- End plate of the tube that carries a truck's steering head. One is welded to each end of the tube.
- Datum: the tube's axis. The tube is 40 mm outside with a 3 mm wall.
- The lower one stands on a steel console top, the upper one carries the head. Both have four M6 threads on a 70 mm circle, at 45° to the truck's axis.
- The head's foot is round, 96 mm across.
- An 8 mm lead with its plug runs down inside the tube, through a 21 mm hole in the console.
- A driver may pull with 500 N at the handle, 356 mm above the console: 178 N m at the lower joint.
- Indoors, in the driver's sight.
- 400 a year, one design for both ends.

Both ends see the same screw circle, so one disc serves twice. It is 96 mm across, to match the head's foot, and laser-cut from 9.5 mm S235, which welds well to the tube.

The lower joint sets the thickness. Two screws on the pulled side, about 50 mm from the other pair, share 178 N m, which is 1.8 kN each. Each pulls 15 mm outside the tube's wall. Over about 30 mm of plate that gives roughly 60 MPa.

The M6 heads leave 10 mm to the tube, which is room for the weld and a key. The 6.6 mm holes allow for a little distortion from welding.

In the middle is a 21 mm hole for the lead. It is smaller than the tube's 34 mm bore, so the tube stands on solid plate all round its weld.

CAD program (FreeCAD, mm):

```python
"""Tiller flange."""

import FreeCAD as App
import Part
from FreeCAD import Vector

T10 = 9.53
PASS = {3: 3.4, 4: 4.5, 5: 5.5, 6: 6.6, 8: 9, 10: 11, 12: 13.5, 16: 17.5}


def circle_of(count, pcd, z=0, start=0):
    return [
        App.Rotation(Vector(0, 0, 1), start + 360 * k / count).multVec(Vector(pcd / 2, 0, z))
        for k in range(count)
    ]


def holes(places, diameter, depth):
    """Holes that run down from each place."""
    return [Part.makeCylinder(diameter / 2, depth, place - Vector(0, 0, depth)) for place in places]


TILLER_HOLES = circle_of(4, 70, T10, 45)

part = Part.makeCylinder(96 / 2, T10)
part = part.cut(holes(TILLER_HOLES, PASS[6], T10))
part = part.cut(holes([Vector(0, 0, T10)], 21, T10))

result = part.removeSplitter()
Part.show(result)
```
